Lower half of the ring that guards a pool cleaner against walls. It carries the upper half and ties the ring to the body.

Datum: centre of the machine, heights from the pool floor.
- The ring's centre line is a rectangle at x ±223, y ±214 with corners of radius 76. The upper half is 42 wide, with its inner edge 8 further out at mid front and rear and 9 further in along the sides.
- The joint lies at 178, and rises smoothly to 190 at the middle of each side.
- Twelve 3.5 screws enter the upper half from below, at (±100, ±214), (±201, ±192) and (±223, ±95).
- The body offers a ledge at height 175, with 4.2 screws from above at (±50, ±175) and (±140, ±175).
- Under the middle of the sides, a drive cover reaches 168 and a cable 170.
- Knocks: 30 kg at 0.2 m/s. It must not hold water. 20,000 a year.

The knock is 0.5 × 30 × 0.2² = 0.6 J, small but repeated for years, so the ring should flex rather than crack. PP does that. It is injection moulded as an open channel with 2.5 walls, which the upper half closes into a box.

The channel hangs 15 below the joint. At the middle of the sides its underside is therefore at 175, 5 above the cable and 7 above the drive cover. With a level joint at 178 it would hang to 163 and foul both.

Eight tongues, 22 wide and 3 thick, reach inward from the channel and lie on the body's ledge. Their screws go in from above.

The twelve joint screws sit in wells from below, with 3 of plastic under each head, so no head stands out where the ring rubs. Four 5 mm holes in the front and rear runs drain it.

CAD program (FreeCAD, mm):

```python
"""Bumper bottom."""

import math
import FreeCAD as App
import Part
from FreeCAD import Vector

WALL, THICK = 2.5, 3  # covers; load-bearing mouldings
DRAFT = 0.6
SCREW_CLEAR = 4.5
SMALL_CLEAR = 3.8
SMALL_BOSS = 7.5
TUB_SILL = 175
LUGS = [(x, 175) for x in (50, 140)]
BUMPER_X, BUMPER_Y, BUMPER_CORNER, BUMPER_W = 223, 214, 76, 42  # its centre line and width
BUMPER_SEAM, BUMPER_DOWN, BUMPER_ARCH, BUMPER_ARCH_Y = 178, 15, 12, 160
SCALLOP_X, SCALLOP_DEPTH, APRON, APRON_Y = 70, 8, 9, 140
VENT_D = 5
BUMPER_SCREWS = [(100, 214), (201, 192), (223, 95)]
FAR = 400


def slope(degrees=DRAFT):
    return math.tan(math.radians(degrees))


def rod(d, start, end, at, draft=0):
    """A pin, boss or hole that is d across at start and narrows by the draft toward end."""
    base, height = Vector(at[0], at[1], start), end - start
    if draft:
        return Part.makeCone(d / 2, d / 2 - height * slope(draft), height, base)
    return Part.makeCylinder(d / 2, height, base)


def outline(x0, x1, y0, y1, z, r):
    """A rectangle with round corners at height z."""
    corners = [(x1 - r, y0 + r, -90), (x1 - r, y1 - r, 0), (x0 + r, y1 - r, 90), (x0 + r, y0 + r, 180)]
    arcs = []
    for x, y, first in corners:
        turns = [math.radians(first + a) for a in (0, 45, 90)]
        arcs.append([Vector(x + r * math.cos(t), y + r * math.sin(t), z) for t in turns])
    edges = []
    for k, arc in enumerate(arcs):
        edges.append(Part.makeLine(arcs[k - 1][2], arc[0]))
        edges.append(Part.Arc(*arc).toShape())
    return Part.Wire(edges)


def pad(x0, x1, y0, y1, start, end, r, draft=DRAFT):
    """A block with round corners that has these sizes at start and narrows toward end."""
    d = abs(end - start) * slope(draft)
    wide = outline(x0, x1, y0, y1, start, r)
    narrow = outline(x0 + d, x1 - d, y0 + d, y1 - d, end, r - d)
    return Part.makeLoft([narrow, wide] if end < start else [wide, narrow], True, True)


def ease(t):
    """From 1 at t = 0 smoothly down to 0 at t = 1 and beyond."""
    return (1 + math.cos(math.pi * min(abs(t), 1))) / 2


def oval_half(inner, outer, height, full_in, full_out, count=12):
    """Points of half a full oval that stands on the line from inner to outer. Fullness 2 is an ellipse, 5 nearly square."""
    middle, half, points = (inner + outer) * 0.5, (outer - inner) * 0.5, []
    for k in range(count + 1):
        turn = math.pi * k / count
        c, s = -math.cos(turn), math.sin(turn) * (0 < k < count)
        full = full_out if c > 0 else full_in
        reach = (abs(c) ** full + s**full) ** (-1 / full)
        points.append(middle + half * (c * reach) + Vector(0, 0, height * s * reach))
    return points


def spline(points, first, last):
    """A cubic spline through the points at parameters 0, 1, 2..., with these derivatives at its ends."""
    n = len(points) - 1
    factors, rests = [0.0], [first]
    for i in range(1, n):
        factor = 1 / (4 - factors[-1])
        rests.append(((points[i + 1] - points[i - 1]) * 3 - rests[-1]) * factor)
        factors.append(factor)
    ways = [first] * n + [last]
    for i in range(n - 1, 0, -1):
        ways[i] = rests[i] - ways[i + 1] * factors[i]

    poles = [points[0], points[0] + first * (1 / 3)]
    for i in range(1, n):
        poles.append((points[i] + ways[i] * (1 / 3)) * 2 - (points[i + 1] - ways[i + 1] * (1 / 3)))
    poles += [points[n] - last * (1 / 3), points[n]]
    curve = Part.BSplineCurve()
    curve.buildFromPolesMultsKnots(poles, [4] + [1] * (n - 1) + [4], [float(k) for k in range(n + 1)], False, 3)
    return curve.toShape()


def arch_section(points, lean=0.06):
    """The closed section through those points; it leaves the parting with draft."""
    over = (points[-1] - points[0]).normalize()
    first = (Vector(0, 0, -1) + over * lean) * (points[1] - points[0]).Length
    last = (Vector(0, 0, 1) + over * lean) * (points[-1] - points[-2]).Length
    return Part.Wire([spline(points, first, last), Part.makeLine(points[-1], points[0])])


def seam_height(y):
    return BUMPER_SEAM + BUMPER_ARCH * ease(y / BUMPER_ARCH_Y)


def below_seam():
    """All that lies under the joint of the bumper's halves."""
    ys = [BUMPER_ARCH_Y * k / 8 for k in range(-8, 9)]
    curve = Part.BSplineCurve()
    curve.interpolate(
        Points=[Vector(-FAR, y, seam_height(y)) for y in ys],
        InitialTangent=Vector(0, 1, 0),
        FinalTangent=Vector(0, 1, 0),
    )
    corners = [(ys[-1], BUMPER_SEAM), (FAR, BUMPER_SEAM), (FAR, 0), (-FAR, 0), (-FAR, BUMPER_SEAM), (ys[0], BUMPER_SEAM)]
    rest = Part.makePolygon([Vector(-FAR, y, z) for y, z in corners])
    return Part.Face(Part.Wire([curve.toShape()] + rest.Edges)).extrude(Vector(2 * FAR, 0, 0))


def bumper_body(depth):
    """A quarter of the ring below the joint, or one that lies depth inside it; it runs a little past the joint."""
    cx, cy = BUMPER_X - BUMPER_CORNER, BUMPER_Y - BUMPER_CORNER
    stations = [((cx * k / 10, BUMPER_Y), 90) for k in range(10)]
    stations += [((cx + BUMPER_CORNER * math.cos(math.radians(a)), cy + BUMPER_CORNER * math.sin(math.radians(a))), a) for a in range(90, 0, -15)]
    stations += [((BUMPER_X, cy * k / 9), 0) for k in range(9, -1, -1)]
    past = 0.5 + depth / 2
    height = BUMPER_DOWN - depth
    sections = []
    for (x, y), heading in stations:
        way = Vector(0, 1, 0) if heading == 90 else Vector(math.cos(math.radians(heading)), math.sin(math.radians(heading)), 0)
        scallop, apron = ease(x / (1.3 * SCALLOP_X)), ease(max(y - 50, 0) / (APRON_Y - 50))
        centre = Vector(x, y, seam_height(y) + past)
        inner = centre - way * (BUMPER_W / 2 + APRON * apron - SCALLOP_DEPTH * scallop - depth)
        outer = centre + way * (BUMPER_W / 2 - depth)
        points = oval_half(inner, outer, -height, 2.5 - 0.3 * apron, 2.2)
        sections.append(arch_section([p - Vector(0, 0, past * abs(p.z - points[0].z) / height) for p in points]))
    return Part.makeLoft(sections, True, False, False, 8)


def bumper_wells(grow):
    """The screw wells of the lower half, or bodies that are grow larger."""
    return [rod(SMALL_BOSS + 0.7 + 2 * grow, 150, seam_height(y) - THICK + 2 * grow, (x, y), DRAFT) for x, y in BUMPER_SCREWS]


def make_bumper_bottom():
    room = bumper_body(WALL).cut(bumper_wells(2.2))
    bottom = bumper_body(0)
    bottom = bottom.fuse([pad(x - 11, x + 11, y - 5, y + 32, BUMPER_SEAM + 0.8, TUB_SILL, 3) for x, y in LUGS])
    bottom = bottom.common(below_seam())
    bottom = bottom.cut(room)
    bottom = bottom.cut(bumper_wells(0))
    bottom = bottom.cut([rod(SMALL_CLEAR, 150, 200, at) for at in BUMPER_SCREWS])
    bottom = bottom.cut([rod(SCREW_CLEAR, 170, 180, at) for at in LUGS] + [rod(VENT_D, 150, 172, (135, BUMPER_Y))])  # with a drain
    bottom = bottom.fuse(bottom.mirror(Vector(0, 0, 0), Vector(1, 0, 0)))
    bottom = bottom.fuse(bottom.mirror(Vector(0, 0, 0), Vector(0, 1, 0)))
    return bottom.removeSplitter()


result = make_bumper_bottom()
Part.show(result)
```
